A marking-out divider has two steel-pointed legs on a riveted hinge, and this leg also carries the lock screw and a pencil tube. Measure from the pivot axis: point toward -x, closing plane y = 0, this leg on +y, mid-plane z = 0.

- The point, at (-200, 0), scratches steel and meets its partner before anything else touches.
- The other leg's head is a fork with a 2.7 mm central slot, drawn together by the rivet. Its cheeks end at x = -20.5 + 0.839y (y > 0), its floor at x = -20.9 - 0.839y (y < 0).
- Pivot shank 4.98 mm; bearing faces at z = ±4.
- A locking arc lies on one face, clamped by an M4 × 0.7 screw at (-57, 4.3) that reaches 7 mm in.
- The pencil tube, 12 mm outside and 18 mm long, is fixed permanently. Its centre is at (-158.1, 11.5), its axis inclined 1.4° toward the closing plane at the point end.
- 15 N sideways at the point.
- Yearly need: 6,000.

The head has to run inside a 2.7 mm slot, so it becomes a tongue 2.66 mm thick. The 0.04 mm left over disappears when the rivet draws the cheeks in. Both rubbing faces are ground. The shoulders beside the tongue slant like the cheek ends and clear them by 0.3 mm.

C45, cut from plate and milled, can be hardened at the point and still be tapped higher up. The M4 hole lies nearly central in the 8.3 mm width, with over 2 mm of steel on each side. There, 15 × 143 = 2,145 N·mm gives 26 MPa.

A tube on a flat face would touch along a line only. I mill a round trough of 6 mm radius and 0.8 mm depth in the outer edge, which gives silver braze a proper area. That edge tapers by 1.4°, so the trough runs parallel to it. Silver braze melts above 600 °C, and the tube ends only 33 mm from the tip, so the hardened point stands in water while the torch is on. Left dry, it could soften and no longer scratch steel. The inner face stands back 0.2 mm to let the points meet first.

The model, in CadQuery:

```python
"""Pencil leg."""

from math import atan2, degrees, radians, sqrt, tan
import cadquery as cq

LENGTH, WIDTH, THICK = 200, 8.5, 8
RELIEF = 0.2  # the inner faces stand back, so that the points close first
TAPER_X, KNEE_X, POINT_X = -65, -166, -190
KNEE_W, KNEE_T = 6.1, 6
POINT_W, POINT_T = 3.1, 3.3
TIP = 0.2  # the flat that grinding leaves on the point
BEVEL_X, BEVEL_RUN = -78, 3
BEVEL, KNEE_BEVEL, POINT_BEVEL = 1, 0.8, 0.4  # on all four edges, but at the point only on the outer two
SECTIONS = [  # x, inner face, outer face, thickness
    (0, RELIEF, WIDTH, THICK),
    (TAPER_X, RELIEF, WIDTH, THICK),
    (KNEE_X, RELIEF, KNEE_W, KNEE_T),
    (POINT_X, 0, POINT_W, POINT_T),
    (-LENGTH, 0, TIP, TIP),
]
BEVELS = [  # x, inner bevel, outer bevel; below zero it has run out
    (BEVEL_X + BEVEL_RUN, -BEVEL, -BEVEL),
    (BEVEL_X - BEVEL_RUN, BEVEL, BEVEL),
    (KNEE_X, KNEE_BEVEL, KNEE_BEVEL),
    (POINT_X, -POINT_BEVEL, POINT_BEVEL),
    (-LENGTH, -POINT_BEVEL, -TIP / 4),
]
SEAM_X, SEAM_ANGLE, SEAM_GAP = -20.5, 50, 0.3
SEAM_R = 1.1  # the cutter's radius in the corner of the seam, small enough to clear the other leg's shoulder
FORK = 2.7  # its floor slants like the pencil leg's shoulder
TONGUE = FORK - 0.04  # as machined: setting the rivet springs the cheeks on to it
PIVOT_D = 5
LOCK_AT = (-57, 4.3)
THREAD = 4
TUBE_D = 12
TUBE_L = 18
TUBE_CHAMFER = 0.5
TUBE_X = -158
SEAT_DEPTH, SEAT_L = 0.8, TUBE_L - 2 * TUBE_CHAMFER  # a trough in the leg, closed at both ends, locates the tube for brazing
TAPER = degrees(atan2(WIDTH - KNEE_W, TAPER_X - KNEE_X))


def section(x):
    """Inner face, outer face and thickness of a leg at x."""
    a, b = next((a, b) for a, b in zip(SECTIONS, SECTIONS[1:]) if x >= b[0])
    return [u + (v - u) * (x - a[0]) / (b[0] - a[0]) for u, v in zip(a[1:], b[1:])]


def seam(y):
    """Point of the slanted end of a leg's head, y across the leg."""
    return SEAM_X - y / tan(radians(SEAM_ANGLE)), y


def leg_outline():
    outer = [(x, w) for x, _, w, _ in SECTIONS]
    inner = [(x, y) for x, y, _, _ in SECTIONS[:1:-1]]
    return (
        cq.Workplane("XY")
        .polyline([*outer, *inner, seam(RELIEF), seam(-WIDTH), (0, -WIDTH)])
        .threePointArc((WIDTH, 0), (0, WIDTH))
        .close()
    )


def leg_bar():
    """What both legs share: outline, tapers, bevels and the pivot hole."""
    front = [(2 * WIDTH, THICK / 2)] + [(x, t / 2) for x, _, _, t in SECTIONS[1:]]
    tapers = (
        cq.Workplane("XZ")
        .polyline([*front, *[(x, -z) for x, z in reversed(front)]])
        .close()
        .extrude(2 * WIDTH, both=True)
    )
    bar = (
        leg_outline()
        .extrude(THICK / 2, both=True)
        .edges("|Z")
        .edges(cq.selectors.NearestToPointSelector((*seam(RELIEF), 0)))
        .fillet(SEAM_R)
        .intersect(tapers)
    )
    for edge, way in enumerate((-1, 1)):
        for up in (-1, 1):
            wires = []
            for x, *bevels in BEVELS:
                y, z = section(x)[edge] - way * bevels[edge], up * section(x)[2] / 2
                corners = [(x, y - way, z + up), (x, y + 2 * way, z + up), (x, y + 2 * way, z - 2 * up)]
                wires.append(cq.Wire.makePolygon([cq.Vector(*p) for p in corners], close=True))
            bar = bar.cut(cq.Solid.makeLoft(wires, True))
    return bar.cut(cq.Workplane("XY").circle(PIVOT_D / 2).extrude(THICK, both=True))


def lap():
    """The room that the other leg's head takes."""
    return (
        cq.Workplane("XY", origin=(SEAM_X, 0, TONGUE / 2))
        .transformed(rotate=(0, 0, SEAM_ANGLE))
        .center(0, SEAM_GAP - 2 * WIDTH)
        .rect(8 * WIDTH, 4 * WIDTH)
        .extrude(THICK)
    )


def seat():
    """The middle of the tube's trough in the pencil leg, with x along its axis and y outward."""
    return (
        cq.Workplane("XY", origin=(TUBE_X, section(TUBE_X)[1], 0))
        .transformed(rotate=(0, 0, TAPER))
        .center(0, TUBE_D / 2 - SEAT_DEPTH)
    )


r, half = TUBE_D / 2, SEAT_L / 2
trough = (
    seat()
    .moveTo(-half - r, 0)
    .threePointArc((-half - r * sqrt(0.5), r * sqrt(0.5)), (-half, r))
    .lineTo(half, r)
    .threePointArc((half + r * sqrt(0.5), r * sqrt(0.5)), (half + r, 0))
    .close()
    .revolve(360, (0, 0, 0), (1, 0, 0))
)

leg = (
    leg_bar()
    .cut(lap())
    .cut(lap().mirror("XY"))
    .cut(cq.Workplane("XY").center(*LOCK_AT).circle(THREAD / 2).extrude(THICK, both=True))
    .cut(trough)
)

result = leg
```
